We need the level top piece of the frame rail that joins the steering console to the chassis of a small farm machine. Datum: the steering axis at the underside of the console's base; x forward, z up.

The piece lies flat on the outside of the console's upright side plate, whose front edge is at x = 111. In front it meets a sloping flat, 62 mm wide and 9.5 mm thick, which falls forward at 59°. Their joint runs from (178, 56) to (143, -6). An M8 bolt for the front cover crosses at (97, 21).

At worst the steered wheel pushes up with 2.3 kN on this rail, 220 mm behind the joint's top. Slurry and hosing. 120 a year.

The piece carries on the line of the sloping flat, so it takes the same 62 × 9.5 mm section, laser-cut from S235 plate and painted with the chassis. The bending at the joint is 2.3 kN × 220 mm = 506 N m. On edge the section has 9.53 × 62²/6 = 6,100 mm³, which gives 83 MPa, of 235.

The front end is mitred at half the 59° turn, so both cut faces have the same length and meet edge to edge. That makes the top edge 242 mm long and the bottom edge 207. The rear end is square at x = -64, which leaves 175 mm lying on the side plate for the welds.

A 9 mm hole, 161 mm from the rear end and 35 mm below the top, clears the cover's M8 bolt. Nothing is folded, so one laser cut finishes the piece, and the same piece fits either side.

The model, in CadQuery:

```python
"""Rail head, drawn from its top rear corner, which is at x = -64, z = 56 from the steering axis at the base's underside. Here x is forward, y up and z the thickness."""

import math
import cadquery as cq


def sin(a):
    return math.sin(math.radians(a))


def cos(a):
    return math.cos(math.radians(a))


def tan(a):
    return math.tan(math.radians(a))


T10 = 9.53
CLEAR = {3: 3.2, 4: 4.5, 5: 5.5, 6: 6.6, 8: 9, 10: 11, 12: 13.5}
BOX_Z = 152
RAIL_H, RAIL_REAR, RAIL_TOP, RAIL_KNEE, RAIL_FOOT = 62, -1049, 451, -807, -664
STEER_X = -985
BASE_Z = 395
APEX, LEAN, CONSOLE_FRONT = (-18, 260), 34, 111
FRONT_CORNER = (CONSOLE_FRONT, APEX[1] - (CONSOLE_FRONT - APEX[0]) / tan(LEAN))
FRONT_BOLTS = ((18, 17), (-32, 38))  # up the slope, inward

up, deep = FRONT_BOLTS[1]
x = FRONT_CORNER[0] - up * sin(LEAN) - deep * cos(LEAN)
z = FRONT_CORNER[1] + up * cos(LEAN) - deep * sin(LEAN)

# The front end is mitred at half the rail's bend
length = RAIL_KNEE - RAIL_REAR
bend = math.degrees(math.atan2(RAIL_TOP - BOX_Z - RAIL_H, RAIL_FOOT - RAIL_KNEE))
mitre = RAIL_H * tan(bend / 2)

result = (
    cq.Workplane("XY")
    .polyline([(0, 0), (0, -RAIL_H), (length - mitre, -RAIL_H), (length, 0)])
    .close()
    .extrude(T10)
    .edges("|Z")
    .fillet(1)
    .faces(">Z")
    .workplane(origin=(0, 0, T10))
    .pushPoints([(STEER_X + x - RAIL_REAR, BASE_Z + z - RAIL_TOP)])
    .hole(CLEAR[8])
)
```
